A cup grinding wheel throws coolant outward at 22.5 m/s. A ring round it should catch that spray near the wheel and let it fall. It isn't the machine's safety guard.

- The wheel is 150 mm in diameter and 35 mm high, with a vertical axis. Its grinding face points down; heights are measured up from that face.
- A flat stainless tray, 1.5 mm thick, lies above at height 48.5 and carries the ring. Its walls hang to 32 mm below the grinding face at the sides and 77 mm below it at the back. In front, the machine's closed guard stands before the wheel.
- The grinding layer wears by 4 mm, and the lower part of the wheel must stay free for the work.
- The wheel is changed from below with the ring in place.
- A coolant nozzle winds round the outside, beyond 190 mm diameter.
- Constant spray with fine grit. One to a machine, 180 a year.

Spray and grit rule out paint, so the ring is 304. A laser-cut strip 2 mm thick and 32 mm wide is rolled, welded at its seam, and welded under the tray. This needs no tooling of its own.

Its outside diameter is 165 mm, which makes the bore 161 mm. The wheel has 5.5 mm of air all round, enough to draw it out downward, and the nozzle outside has 12.5 mm.

From the tray at 48.5 mm the ring reaches down to 16.5 mm above the grinding face. It covers the upper part of the wheel's body and leaves the rim free. So it catches only what leaves the wheel's upper part. The spray off the rim leaves at the grinding face, 16.5 mm below the ring's edge, and isn't caught near the wheel. A ring low enough to stop it would be in the way of the work, so that spray is left to the tray's side and back walls and, in front, to the guard. These stand farther out than the ring, and the brief asks for a catch near the wheel. No ring can give that at the rim and also leave the lower part of the wheel free, so the lead engineer must decide whether the walls and the guard are enough there. The ring is drawn on the footing that they are. When the 4 mm layer is worn away, the ring is still 12.5 mm above the face being ground.

The part in CadQuery (millimetres):

```python
"""Wheel shroud. z = 0 is its end under the tray, at height 48.5 above the grinding face, and z points down."""

import cadquery as cq

SHROUD_D, SHROUD_WALL, SHROUD_H = 165, 2, 32

bore = SHROUD_D - 2 * SHROUD_WALL
outside = SHROUD_D
length = SHROUD_H

result = cq.Workplane("XY").circle(outside / 2).circle(bore / 2).extrude(length)
```
